- Drives the input of a robot's wrist-tilt reducer from a toothed belt at up to 3000 r/min, 0.56 N m at peak.
- Datum: face of the reducer's input, z outward.
- Reducer input: bore 8, and four M3 threads on a 17 circle. Behind the wave generator it runs in the reducer's own ball bearing, at about z -20.
- The way in is a flange bore of 28, up to z 6.5.
- Bearing 25 × 32 × 4 at z 7 to 11 in that flange. Its inner ring is tight on this piece, and must take the belt's pull off the wave generator.
- Belt: round-tooth, 3 mm pitch, 6 wide, middle at z 20. The ratio needs 36 teeth. It is slid on from outside.
- A cover closes the space at z 27.
- 150 a year.

Pulley, bearing journal and pilot must run true to each other, so they are one turned piece of 7075-T6 with the tooth grooves milled afterwards.

An 8 mm pilot, 2 mm long, centres it in the reducer. The neck is 24.4 mm across, 1.8 mm clear of the flange bore, and grows to a 25.01 mm journal for a tight inner ring. A shoulder at z 11 stops the ring. The belt's middle lies 11 mm outside that bearing's, and the reducer's rear bearing about 29 mm inside it. So the bearing on the journal carries 1.4 times the belt's pull, and the rear one 11 / 29, or 0.4 times, which reaches it through the reducer's input. The belt drives with 0.56 / 0.0172 = 33 N at peak; even if its tension doubles that, the rear bearing gets only 25 N. The wave generator lies between the two bearings, which keep the pull off it.

The toothed part runs from z 16 to 24, 8 mm for a 6 mm belt. It has no rims, so that the belt can be slid on.

Four M3 screws pass through from a recess 24 mm wide and 5 mm deep. Their 3 mm heads stay below the end face, clear of the cover. A 5 mm hole runs through the middle.

The model, in build123d:

```python
"""Wrist pulley."""

import math
from collections import namedtuple
from build123d import *

LEAD = 0.5  # lead-in chamfer of bores and spigots
Unit = namedtuple("Unit", "name od ft pcd n m lift body depth out_d out_pcd out_n out_m pilot in_d in_pcd in_n bore grams tail", defaults=((),))
F17 = Unit("strain wave reducer, flat unit 17, 80 to 1, 16 N m, rear input bearing", 80, 7, 74, 8, 3, 3.5, 62, 7.5, 54, 41, 8, 3, 32, 24, 17, 4, 8, 470, (22, 4))
J5_FACE = 36
Tooth = namedtuple("Tooth", "pitch width face inside depth groove back")
T3 = Tooth(3, 6, 8, 0.38, 1.25, 2.1, 0.8)
Belt = namedtuple("Belt", "tooth small large teeth")
B5 = Belt(T3, 36, 36, 144)
J5_BELT = 56
SLIP, TIGHT, SNUG, EASY, FLOAT = 0.03, 0.01, 0.004, 0.01, 0.5
J4_BEARING = (25, 32, 4)
Flange = namedtuple("Flange", "unit spigot reach d thick pcd n m bore pilot_deep sunk bearing")
WRIST_FLANGE = Flange(F17, 50, 7.5, 64, 4, 57, 12, 3, 28, 1.5, 3.5, J4_BEARING)
FLAT = 0.5  # depth of the flats under set screws
DOWN = (Align.CENTER, Align.CENTER, Align.MAX)


def polar(r, degrees, about=(0, 0)):
    return about[0] + r * math.cos(math.radians(degrees)), about[1] + r * math.sin(math.radians(degrees))


def bolt_circle(place, pcd, count, z=0, start=0):
    return [place * Pos(*polar(pcd / 2, start + 360 * k / count), z) for k in range(count)]


def pitch_r(tooth, teeth):
    return tooth.pitch * teeth / (2 * math.pi)


CLEAR = {3: 3.4, 4: 4.5, 5: 5.5}
SINK = {3: 6, 4: 7.5, 5: 9.5}
Round = namedtuple("Round", "outside inside holes flats", defaults=((),))


def spigot(d, z0, z1):
    """A pilot with its lead-in at z0."""
    r = (d - SLIP) / 2
    return [(r - LEAD, z0), (r, z0 + LEAD), (r, z1)]


def journal(bearing, slides=False):
    return (bearing[0] + (-EASY if slides else SNUG if bearing[0] < 10 else TIGHT)) / 2


def bearing_low(f):
    """Where the bearing of a pulley lies in its drive flange."""
    return f.reach + f.thick - FLOAT - f.bearing[2]


def tip_r(tooth, teeth):
    return pitch_r(tooth, teeth) - tooth.inside


def pulley_round(f, belt, out, screw):
    """Its neck carries a bearing against a shoulder, which takes the belt's pull off the wave generator."""
    unit, r, ring = f.unit, journal(f.bearing), bearing_low(f)
    low, top, seat, bore = out - belt.tooth.face / 2, out + belt.tooth.face / 2, screw - 6, unit.bore / 2 - 1.5
    recess, tip, shoulder = unit.in_pcd / 2 + 3.5, tip_r(belt.tooth, belt.large), ring + f.bearing[2]
    return Round([*spigot(unit.bore, -2, 0), (r - 0.3, 0), (r - 0.3, ring - 1), (r, ring), (r, shoulder), (r + 1, shoulder), (r + 1, low), (tip, low), (tip, top)],
                 [(bore, -2), (bore, seat), (recess, seat), (recess, top)], [(unit.in_pcd, unit.in_n, 0, 3, seat)])


WRIST_PULLEY = pulley_round(WRIST_FLANGE, B5, J5_BELT - J5_FACE, 25)


def face_at(piece, r):
    """Height of the uppermost face of a turned piece at a radius."""
    loop = piece.outside + piece.inside[::-1]
    return max(z0 for (r0, z0), (r1, z1) in zip(loop, loop[1:] + loop[:1]) if z0 == z1 and min(r0, r1) < r < max(r0, r1))


def tooth_gaps(tooth, teeth, middle):
    """The round-bottomed grooves of a pulley."""
    with BuildPart() as gap:
        with BuildSketch(Plane.XY.offset(middle - tooth.face / 2)):
            with Locations((tip_r(tooth, teeth) - tooth.depth, 0)):
                SlotOverall(3 * tooth.depth + 2, tooth.groove, align=(Align.MIN, Align.CENTER))
        extrude(amount=tooth.face)
    return [Rot(0, 0, 360 * k / teeth) * gap.part for k in range(teeth)]


def round_piece(piece, *more):
    with BuildPart() as part:
        with BuildSketch(Plane.XZ):
            add(Face(Wire.make_polygon(piece.outside + piece.inside[::-1])))
        revolve(axis=Axis.Z)
        for pcd, count, start, m, seat in piece.holes:
            top = face_at(piece, pcd / 2)
            with Locations(*bolt_circle(Location(), pcd, count, top, start)):
                Cylinder(CLEAR[m] / 2, top + 3, align=DOWN, mode=Mode.SUBTRACT)
                if seat < top:
                    Cylinder(SINK[m] / 2, top - seat, align=DOWN, mode=Mode.SUBTRACT)
        for r, z0, z1 in piece.flats:
            with Locations((r - FLAT, 0, z0)):
                Box(2, 2 * r, z1 - z0, align=(Align.MIN, Align.CENTER, Align.MIN), mode=Mode.SUBTRACT)
        if more:
            add(more, mode=Mode.SUBTRACT)
    return part.part


result = round_piece(WRIST_PULLEY, *tooth_gaps(B5.tooth, B5.large, J5_BELT - J5_FACE))
```
